- Carries a vacuum door so that it can swing away by 205° and also turn flat to its seal.
- Datum: the fixed hinge axis, upright, with z = 0 at the door's mid-height and x toward the door.
- Fixed hinge: 5 mm pins above and below, in blocks whose faces are at z = ±108.5.
- Door: 178 mm square and about 1.5 kg, with its pivot axis at x = 121.5. It turns on 5 mm journals put in from above and below; its bearing seats are at z = ±88.
- A 4 mm thrust bearing goes into each of the two lower joints, and a 3.8 mm spacer into each of the two upper ones, for 0.2 mm of end float.
- A proximity switch, range 4 mm on all metals, looks at the arm at x = 106.5, z = -101. Its nose is 7.5 mm behind the plane of the two axes. The seal holds the unpumped door 1 mm further out.
- Load: 100 N leaned on the open door, all on the lower pivot.
- In view, wiped with isopropanol. 200 a year.

The arm has to reach round the door from one side, so it is a flat C, laser cut from 12 mm plate of 304. Weight bends it in the plane of the plate, where it is stiff: 100 N and the door's own 15 N at 121.5 mm are 14 N m, and the 16 x 12 mm spine sees about 27 MPa.

The 12 mm thickness also suits the holes and the switch. A 7 mm seat for a bronze bush leaves 2.5 mm of metal on each side. The rear face comes to 1.5 mm from the switch, or 2.4 before pumping, within its range.

The limbs are bowed and clear the door's edge by 7.5 mm at mid-length. Each ends in a flat land at z = ±92, which leaves exactly 4 mm for the bearing. At the hinge, spot faces at ±104.5 do the same. These faces are milled, as a laser-cut edge isn't true enough for a thrust bearing.

Counterbores of 9.5 mm in the tips give the heads of the pivot screws a flat face on the bowed edge.

The part in FreeCAD (millimetres):

```python
"""Hinge arm. The hinge axis is z; the door turns between the tips, at x = REACH."""

import FreeCAD as App
import Part
from FreeCAD import Vector

SIDES = (-1, 1)
DOWN = Vector(0, 0, -1)
WIDTH = 600
TUBE = 22
INNER_W = WIDTH - 2 * TUBE
CHAMBER_BAY = 225
CHAMBER_X = (CHAMBER_BAY - INNER_W) / 2
HINGE_X = -287
REACH = CHAMBER_X - HINGE_X
ARM_T, ARM_CORNER_R = 12, 8
ARM_OUTER, ARM_INNER = [(-9, 103.5), (67, 111), (132, 105.5)], [(7, 89.5), (70, 96.5), (115, 92)]
HINGE_SEAT = 104.5
PIVOT_HEAD_SEAT = 105.5
PIVOT_COUNTERBORE = 9.5
THRUST_D = 10
THRUST_T = 4
BUSH_D = 7
BUSH_SEAT_L = 12
BUSH_LEAD_IN = 0.2
DOOR_SEAT, SPOT_FACE = ARM_INNER[-1][1] - THRUST_T, THRUST_D + 3  # the thrust bearings lie on milled seats


def hole(place, d, depth):
    """A hole that goes down from place."""
    return Part.makeCylinder(d / 2, depth, place, DOWN)


def mouth(place, d, size):
    """Chamfers the mouth of a hole."""
    return Part.makeCone(d / 2 + size, d / 2, size, place, DOWN)


def arm_outline():
    """The C of the arm; the inside of each tip is a flat land for the door's thrust bearing."""
    y = -ARM_T / 2
    halves = []
    for s in SIDES:
        outer = [Vector(x, y, s * z) for x, z in ARM_OUTER]
        inner = [Vector(x, y, s * z) for x, z in ARM_INNER]
        tip = Part.makePolygon([outer[-1], Vector(outer[-1].x, y, inner[-1].z), inner[-1]])
        halves.append([Part.Arc(*outer).toShape()] + tip.Edges + [Part.Arc(*inner).toShape()])
    lower, upper = halves
    back, inside = [Part.makeLine(Vector(x, y, -z), Vector(x, y, z)) for x, z in (ARM_OUTER[0], ARM_INNER[0])]
    return Part.Face(Part.Wire(lower[::-1] + [back] + upper + [inside]))


arm = arm_outline().extrude(Vector(0, ARM_T, 0))
for (x, z), r in ((ARM_INNER[0], ARM_CORNER_R), (ARM_OUTER[0], 2)):
    corners = [e for e in arm.Edges
               if abs(e.CenterOfMass.x - x) < 0.01 and abs(abs(e.CenterOfMass.z) - z) < 0.01]
    arm = arm.makeFillet(r, corners)

hinge, pivot = Vector(0, 0, HINGE_SEAT), Vector(REACH, 0, PIVOT_HEAD_SEAT)
tools = [
    hole(hinge + Vector(0, 0, ARM_T), SPOT_FACE, ARM_T),
    hole(hinge, BUSH_D, BUSH_SEAT_L),
    hole(pivot + Vector(0, 0, ARM_T), PIVOT_COUNTERBORE, ARM_T),
    hole(pivot, BUSH_D, PIVOT_HEAD_SEAT - DOOR_SEAT),
]
for seat in (hinge, pivot):
    tools.append(mouth(seat, BUSH_D, BUSH_LEAD_IN))
for tool in tools:
    arm = arm.cut(tool)
    arm = arm.cut(tool.mirror(Vector(0, 0, 0), Vector(0, 0, 1)))

result = arm
Part.show(result)
```
